The cab of a wind-up toy digger is turned by hand on top of its chassis. This piece is the fixed bearing between them. Heights are from the chassis top, radii from the turning axis.

- The chassis top is 0.5 mm sheet with four slots, 3.3 × 1.0 mm, at 90 degrees. Their centres lie at a radius of 17.75 mm, with the long side along the circle.
- The cab's flat floor slides on this piece; its underside is at 6.2 mm.
- A 5 mm pin on the axis passes through and turns in it.
- A spring clamps the cab down with 33 N. The grab and its load pull down with 0.8 N, 235 mm from the axis, and must not tilt the cab.
- Dry indoor use, painted neighbours.
- 30,000 a year.

The cab needs a flat seat wide enough that the overhung grab can't tip it. The grab's moment is 0.8 × 235 = 188 N mm. A flat of 16 mm radius under 33 N resists 528 N mm.

A shallow cup gives that seat and the 6.2 mm height in one piece. It is drawn from 0.5 mm DC01 steel, 36 mm across, with a 2 mm outer corner. The blank is only about 1.4 times the cup's diameter, so one stroke draws it. The rim is then trimmed to stand on the chassis, leaving four tabs 3 mm wide. They pass the slots and are bent inward underneath, so no separate fasteners are needed. The centre hole is 5.2 mm, which leaves the pin 0.1 mm all round. The cup is tumbled and enamelled before the tabs are bent.

The model, in FreeCAD:

```python
"""Turntable. Z = 0 is the ground under the tracks, 31 mm below the chassis top."""

import math

import FreeCAD as App
import Part
from FreeCAD import Vector

SHEET = 0.5
PLATE = 0.8
TAB_W = 3
TAB_LEG = 1.6
PLAY = 0.1
CHASSIS_TOP = 31
TABLE_D, TABLE_BEND, DECK = 36, 2, 38
KING_D = 5

r, top = TABLE_D / 2, DECK - PLATE
inner = r - SHEET
z = CHASSIS_TOP - SHEET
under = z - SHEET
tab_bend = 1.5 * SHEET
inner_bend = TABLE_BEND - SHEET
hole = KING_D / 2 + PLAY


def bend(x, height, radius, side):
    """Outward quarter circle about (x, height), above it (side 1) or below it (side -1)."""
    d = radius * math.sqrt(0.5)
    return Part.Arc(
        Vector(x + radius, 0, height),
        Vector(x + d, 0, height + side * d),
        Vector(x, 0, height + side * radius),
    ).toShape()


# a drawn cup, whose rim is trimmed to leave four tabs
deck_x, deck_z = r - TABLE_BEND, top - TABLE_BEND
tab_x, tab_z = r - tab_bend, under + tab_bend
profile = Part.Wire([
    Part.makePolygon([
        Vector(deck_x, 0, top - SHEET),
        Vector(hole, 0, top - SHEET),
        Vector(hole, 0, top),
        Vector(deck_x, 0, top),
    ]),
    bend(deck_x, deck_z, TABLE_BEND, 1),
    Part.makeLine(Vector(r, 0, deck_z), Vector(r, 0, tab_z)),
    bend(tab_x, tab_z, tab_bend, -1),
    Part.makePolygon([
        Vector(tab_x, 0, under),
        Vector(inner - TAB_LEG, 0, under),
        Vector(inner - TAB_LEG, 0, z),
        Vector(tab_x, 0, z),
    ]),
    bend(tab_x, tab_z, SHEET / 2, -1),
    Part.makeLine(Vector(inner, 0, tab_z), Vector(inner, 0, deck_z)),
    bend(deck_x, deck_z, inner_bend, 1),
])
table = Part.Face(profile).revolve(Vector(0, 0, 0), Vector(0, 0, 1), 360)
# turn the seam away from the tabs, so that it does not split their faces
table = table.rotated(Vector(0, 0, 0), Vector(0, 0, 1), 45)

pitch = TABLE_D + TAB_W
trim = [
    Part.makeBox(
        TABLE_D, TABLE_D, CHASSIS_TOP,
        Vector(sx * pitch / 2 - TABLE_D / 2, sy * pitch / 2 - TABLE_D / 2, 0),
    )
    for sx in (-1, 1)
    for sy in (-1, 1)
]
table = table.cut(trim)

result = table
Part.show(result)
```
